Job: turn air at up to 6 bar into 1.2 kN of push and 1.1 kN of pull on a rod, in a 50.8 mm bore. Datum: the piston's front face, on the rod side.
- The end stops are 63.5 mm apart and the piston must be free to move 39.9 mm between them.
- Each stop face has a 2.5 mm air hole, 16.2 mm from the axis, that must stay open.
- The rod's stem enters from the front. It is 9.53 mm in diameter, plain for the first 7 mm, then threaded 3/8-24.
- A flat 19 mm sleeve presses on each face. A 9.2 × 1.8 mm O-ring seals the stem at the front.
- Running seals: two U-cups, 1-11/16 × 2 × 5/32 inch, and one wear band, 2 × 1/4 × 1/16 inch.
- It must be possible to tighten it from the rear.

The stops fix the length: 63.5 − 39.9 = 23.6 mm. Aluminium 6061-T6 keeps the moving mass down, and turning the grooves and thread in one chucking keeps them concentric.

The body is 50.3 mm. The band, between the two cup grooves, stands about 0.2 mm proud of it, so metal does not rub on the bore. The cups sit 14.8 mm apart, which leaves 1.85 mm ribs beside the band.

A 28 mm pad, 0.5 mm high, meets each stop. It ends short of the air holes, so air can spread under the whole face and start the piston.

At the front a 9.6 mm pilot, 9.5 mm deep, locates on the plain stem and clears the thread's run-out. The other 14.1 mm is tapped. The O-ring sits in a 12.4 mm recess, which squeezes it by 20 %. Two 4 mm holes in the rear face, 34 mm apart, take a face spanner.

The part in CadQuery (millimetres):

```python
"""Piston. z = 0 is its rear face; the front face, the brief's datum, is at z = PISTON_L."""

from math import radians, tan
import cadquery as cq

STEM_D = 9.53
DRILL_POINT = 140
EDGE = 0.3  # broken edges and the mouths of holes
LEAD = 0.5  # chamfers at the body's two ends
BORE, STROKE = 50.8, 38.1
BARREL_L = 75.5
SPIGOT_H = 6
OVERTRAVEL = 1.8  # free travel beyond the stroke, 39.9 in all
PISTON_D, PISTON_L = 50.3, BARREL_L - 2 * SPIGOT_H - STROKE - OVERTRAVEL
PISTON_PAD_D, PISTON_PAD = 28, 0.5  # inside the bleed holes
PISTON_PILOT, PISTON_PILOT_DEPTH = 9.6, 9.5  # on the plain part of the stem, and clear of its thread's run-out
CUP_GROOVE_D, CUP_GROOVE_W, CUP_SPAN = 42.9, 4.6, 14.8
BAND_GROOVE_D, BAND_GROOVE_W = 47.6, 6.5
STEM_RING_SEAT = 12.4
STEM_RING_DEPTH = 2.4
SPANNER_D, SPANNER_DEPTH, SPANNER_X = 4, 4, 17


def turned(*points):
    """A section of (radius, z) points, revolved about z."""
    return cq.Workplane("XZ").polyline(points).close().revolve(360, (0, 0, 0), (0, 1, 0))


def drilled(d, depth, mouth=0, flat=False):
    """A hole down from z = 0, with a chamfered mouth and the drill's point or a flat floor."""
    r = d / 2
    top = [(r + mouth, 0), (r, -mouth)] if mouth else [(r, 0)]
    point = 0 if flat else r / tan(radians(DRILL_POINT / 2))
    return turned((0, 0), *top, (r, -depth), (0, -depth - point))


def through(d, z0, z1, mouth=EDGE):
    """A hole from z0 up to z1, chamfered at both mouths."""
    r = d / 2
    return turned((0, z0), (r + mouth, z0), (r, z0 + mouth), (r, z1 - mouth), (r + mouth, z1), (0, z1))


def groove(d0, d1, z, width):
    """A ring groove between two diameters, centred on z."""
    return cq.Workplane("XY", origin=(0, 0, z - width / 2)).circle(d1 / 2).circle(d0 / 2).extrude(width)


CUP_Z = [PISTON_L / 2 - CUP_SPAN / 2, PISTON_L / 2 + CUP_SPAN / 2]

piston = (
    cq.Workplane("XY", origin=(0, 0, PISTON_PAD))
    .circle(PISTON_D / 2)
    .extrude(PISTON_L - 2 * PISTON_PAD)
    .edges("%CIRCLE")
    .chamfer(LEAD)
)
# raised pads let the air under the faces at the ends of the stroke
piston = piston.union(cq.Workplane("XY").circle(PISTON_PAD_D / 2).extrude(PISTON_L))
for z in CUP_Z:
    piston = piston.cut(groove(CUP_GROOVE_D, BORE, z, CUP_GROOVE_W))
piston = piston.cut(groove(BAND_GROOVE_D, BORE, PISTON_L / 2, BAND_GROOVE_W))
piston = piston.cut(through(STEM_D, 0, PISTON_L))
piston = piston.cut(drilled(STEM_RING_SEAT, STEM_RING_DEPTH, EDGE, flat=True).translate((0, 0, PISTON_L)))
piston = piston.cut(drilled(PISTON_PILOT, PISTON_PILOT_DEPTH).translate((0, 0, PISTON_L)))
spanner_hole = drilled(SPANNER_D, SPANNER_DEPTH).rotate((0, 0, 0), (1, 0, 0), 180)
for x in (-SPANNER_X, SPANNER_X):
    piston = piston.cut(spanner_hole.translate((x, 0, PISTON_PAD)))

result = piston
```
